This plate closes the 150 mm square window at the back of a robot's base and carries everything that plugs in there. We need 400 a year. All positions are from the window's centre, in mm.

The base has eight M5 threads at (±86, ±44) and (±44, ±86), and inside them its own foam frame in a rebate 164 square. Three connector housings go on the outside, each with a 43 x 93 flange on a gasket, a 32 x 57 body that passes through, and four M4 on 32 x 83. Two of them carry 200 V. Inside hangs a 136 x 46 battery board on four 18 mm standoffs with M3 studs, on 128 x 38. Its cells are changed from outside through a 112 x 32 opening, whose centre is 2 below the board's. A 148 x 48 cover with two M4, 136 apart, shuts that opening on a 2 mm foam frame, 121.5 x 41.5, to be squeezed to 1.4. The place is hosed down, and cables are pulled by hand.

Everything is flat, so one laser-cut steel plate does it, 184 mm square. At 4 mm thick it holds 5.7 turns of an M4 thread, so the housings, standoffs and cover screw straight into it without nuts inside the base. All 18 threads run right through, and neither the foam nor the gaskets shut them, so every screw and stud goes in with thread sealant, renewed on the cover's two when the cells are changed.

The three housings stand in a row 27 mm above the centre, 52 apart, which leaves 9 mm between flanges. The battery opening goes below them, centred at −46, and its cover clears the flanges by 2.5 mm. All bodies and the board stay inside the 150 mm window.

A milled rebate, 122 x 42 and 1.4 deep, takes the foam frame. The cover then lands on metal, and the squeeze doesn't depend on how hard the screws are tightened. The plate is tumbled to take off the laser's edges, then powder-coated against the water, with its threads plugged so that the powder doesn't clog them.

The coat also insulates: without an earth point only the screws might earth the plate, and a loose 200 V core could make it live. So an M5 x 12 earth stud is welded to its inside after the tumbling, and kept free of powder. It stands at (−26, 27), where the bodies of two housings leave 20 mm for a ring terminal and its nut. The harness's designer is asked for a 2.5 mm² wire from the stud to the incoming earth, with a ring terminal for M5.

The part in CadQuery (millimetres):

```python
"""Connector plate."""

import cadquery as cq

CLEAR = {3: 3.4, 4: 4.5, 5: 5.5, 6: 6.6, 8: 9, 10: 11}  # ISO 273 medium


def corners(at, w, h):
    return [(at[0] + i * w / 2, at[1] + j * h / 2) for i in (-1, 1) for j in (-1, 1)]


def rounded(points, w, h, corner, z, thick):
    """Blocks with rounded corners, centred on the points and standing on z."""
    return (
        cq.Workplane("XY", origin=(0, 0, z))
        .pushPoints(points)
        .rect(w, h)
        .extrude(thick)
        .edges("|Z")
        .fillet(corner)
    )


PLATE = (184, 184)
PLATE_THICK = 4
REBATE = 1.4
PLATE_CORNER = 8
REBATE_CORNER = 10
PLATE_SCREWS = [(i * (PLATE[0] / 2 - 6), j * 44) for i in (-1, 1) for j in (-1, 1)] + [(i * 44, j * (PLATE[1] / 2 - 6)) for i in (-1, 1) for j in (-1, 1)]
SOCKET_CUTOUT = (35, 60)
SOCKET_HOLES = (32, 83)
SOCKET_AT = [(y, 27) for y in (52, 0, -52)]
BOARD_AT = (0, -44)
BOARD_HOLES = (128, 38)
HATCH = (112, 32)
HATCH_AT = (0, -46)
HATCH_CORNER = 5
HATCH_REBATE = (122, 42)
HATCH_PITCH = 136
EARTH_STUD = (5, 12)  # M5, welded to the inside and drawn without its thread: diameter, length
EARTH_AT = (-26, 27)
SOCKET_THREADS = [hole for at in SOCKET_AT for hole in corners(at, *SOCKET_HOLES)]
HATCH_THREADS = [(HATCH_AT[0] + side * HATCH_PITCH / 2, HATCH_AT[1]) for side in (-1, 1)]
STANDOFF_HOLES = corners(BOARD_AT, *BOARD_HOLES)


def connector_plate_blank():
    return (
        rounded([(0, 0)], *PLATE, PLATE_CORNER, 0, PLATE_THICK)
        .cut(rounded(SOCKET_AT, *SOCKET_CUTOUT, 2, -1, PLATE_THICK + 2))
        .cut(rounded([HATCH_AT], *HATCH, HATCH_CORNER, -1, PLATE_THICK + 2))
        .faces(">Z")
        .workplane(origin=(0, 0, PLATE_THICK))
        .pushPoints(PLATE_SCREWS)
        .hole(CLEAR[5])
    )


hatch_seat = rounded([HATCH_AT], *HATCH_REBATE, REBATE_CORNER, PLATE_THICK - REBATE, REBATE + 0.5)
earth_stud = cq.Workplane("XY").moveTo(*EARTH_AT).circle(EARTH_STUD[0] / 2).extrude(-EARTH_STUD[1])

result = (
    connector_plate_blank()
    .cut(hatch_seat)
    .faces(">Z")
    .workplane(origin=(0, 0, PLATE_THICK))
    .pushPoints(SOCKET_THREADS + HATCH_THREADS)
    .hole(4)
    .pushPoints(STANDOFF_HOLES)
    .hole(3)
    .union(earth_stud)
)
```
